- Fixed track for the balls under a floating table that carries 4 kN.
- Datum: the track face and the body's axis.
- 36 stainless balls, Ø7.5, roll on it in every direction, with centres between 14.4 and 41.8 from the axis. The hardest-pressed one bears about 410 N, with the load 12 mm off the table's centre at full stroke.
- It lies in an aluminium recess, Ø85, whose floor is 2.5 below the track. Over radius 17 to 25 that floor is only 2 mm thick. In its middle is a Ø29 opening.
- A Ø7.9 shaft stands through the middle, shifts with the balls, and has to be stopped 10 mm off centre.
- Side loads of up to 200 N pass into the recess.
- Damp air, 0 to 60 °C, a film of light oil at most.
- 1,000 a year.

At 410 N a 7.5 mm ball presses a flat with about 4.2 GPa, the usual static limit for hardened bearing steel. That rules out a track in the aluminium itself. I use 100Cr6, turned with grinding stock, hardened to 60 HRC and ground on both faces and the rim. Thin hard chrome keeps rust off.

The bore is Ø28, so the shaft meets its edge after (28 − 7.9)/2 = 10.05 mm. The track starts at radius 14, just inside the innermost ball path. At the rim a chamfer of only 0.1 keeps it flat to 42.4, beyond the outermost path.

The ring is Ø84.95 and 2.5 thick: flush with the body, and 0.05 loose for retaining compound. Squeezed by a press fit, so thin a ring could dish. The recess wall takes side loads. A 0.5 chamfer below eases the ring in.

The model, in CadQuery:

```python
"""Lower race. z = 0 is its underside; the track is the upper face, at z = 2.5."""

import cadquery as cq

STROKE = 20  # of the table, in any direction; cage and shaft go half as far
BOND_PLAY = 0.05
EDGE = 0.3
LEAD_IN = 0.5
LOWER_RACE_D, LOWER_RACE_T = 85, 2.5  # sunk flush into the body
TRACK_EDGE = 0.1  # chamfer on the rim of each ball track
SHAFT_D = 8
OPENING_D = SHAFT_D + STROKE  # its edge stops the shaft
LOWER_RACE_R = (LOWER_RACE_D - BOND_PLAY) / 2
LOWER_RACE_OUTSIDE = [(LOWER_RACE_R - LEAD_IN, 0), (LOWER_RACE_R, LEAD_IN), (LOWER_RACE_R, LOWER_RACE_T - TRACK_EDGE), (LOWER_RACE_R - TRACK_EDGE, LOWER_RACE_T)]
LOWER_RACE_BORE = [(OPENING_D / 2 + EDGE, 0), (OPENING_D / 2, EDGE), (OPENING_D / 2, LOWER_RACE_T)]

result = (
    cq.Workplane("XZ")
    .polyline(LOWER_RACE_OUTSIDE + LOWER_RACE_BORE[::-1])
    .close()
    .revolve(360, (0, 0, 0), (0, 1, 0))
)
```
